A welding torch is held on a robot by a flat steel bracket, 6 mm thick. This part joins torch and bracket. Datum: the torch's axis, where it passes the bracket's face.
- Bracket: 56 mm wide, flat from 31 mm behind the axis to 26 mm ahead, with a 34 mm hole for the torch. It may be drilled.
- Torch: round body of 32 mm, about 1 kg. A shoulder 38 mm across must rest on this part, 18 mm from the bracket.
- Beside the shoulder the torch has a key 4.9 mm wide, 2.5 mm proud and 8 mm long, pointing ahead.
- The torch must come out with one screw and return to the same place and angle.
- If the nozzle jams, up to 23 N m may try to turn the torch.
- Heat and spatter nearby.
- 400 a year.

One screw and exact return point to a split clamp. It is an aluminium block 56 by 50 mm and 18 thick, which sets the shoulder's distance, with a 32 H7 bore. A 5 mm slit runs forward from the bore. It lets the clamp close, and it also takes the torch's key, so no separate keyway is needed. But the key leaves the slit only 0.1 mm to close, which takes up about 0.05 mm of play round the torch. The H7 bore may use 0.025 mm of that, so the torch's body must measure at least 31.98 mm. On a thinner one the jaws would bite on the key and leave the body loose; the bore must then be made to the body's size.

If friction gave nothing, 23 N m at the key's 17 mm radius would be 1.3 kN on 2.5 × 8 mm, or 67 MPa, which 6061-T6 bears.

An M6 screw crosses the slit 24 mm ahead of the axis, through a clear hole in one jaw into a thread in the other. All fixings to the bracket are behind the bore, where the clamp hinges and moves least: two M5 threads 36 mm apart, and two 4 mm pin holes 20 mm apart that fix its place. I mill and bore it first and cut the slit last, so the bore is finished while the block is still stiff.

The part in CadQuery (millimetres):

```python
"""Torch collar. The torch's shoulder rests on z = 0, and the bracket's face lies at z = 18; x points ahead."""

import cadquery as cq

LEAD_IN = 0.5
CLEARANCE = {3: 3.4, 4: 4.5, 5: 5.5, 6: 6.6, 8: 9, 10: 11, 16: 18}
SMALL_DOWEL = (4, 10)
DOWEL_ROOM = 1

TORCH_D = 32
COLLAR_H = 18
COLLAR_SLIT = 5
COLLAR_SCREWS, COLLAR_DOWELS = [(-17, -18), (-17, 18)], [(-19.5, -10), (-19.5, 10)]
COLLAR_HALF, COLLAR_PINCH = 25, 24

top = cq.Workplane("XY", origin=(0, 0, COLLAR_H))
pinch_head = cq.Workplane("XZ", origin=(COLLAR_PINCH, -COLLAR_HALF, COLLAR_H / 2))
pinch_thread = cq.Workplane("ZX", origin=(COLLAR_PINCH, COLLAR_HALF, COLLAR_H / 2))

collar = (
    cq.Workplane("XY")
    .center(4, 0)
    .box(56, 2 * COLLAR_HALF, COLLAR_H, centered=(True, True, False))
    .edges("|Z")
    .fillet(5)
    # An H7 bore with a lead-in.
    .copyWorkplane(top)
    .cskHole(TORCH_D, TORCH_D + 2 * LEAD_IN, 90)
    .copyWorkplane(top)
    .pushPoints(COLLAR_SCREWS)
    .hole(5)
    # Blind holes for half a dowel's length.
    .copyWorkplane(top)
    .pushPoints(COLLAR_DOWELS)
    .hole(SMALL_DOWEL[0], SMALL_DOWEL[1] / 2 + DOWEL_ROOM)
    .cut(cq.Workplane("XY").box(40, COLLAR_SLIT, COLLAR_H, centered=(False, True, False)))
    .copyWorkplane(pinch_head)
    .hole(CLEARANCE[6], COLLAR_HALF - COLLAR_SLIT / 2)
    .copyWorkplane(pinch_thread)
    .hole(6, COLLAR_HALF - COLLAR_SLIT / 2)
)

result = collar
```
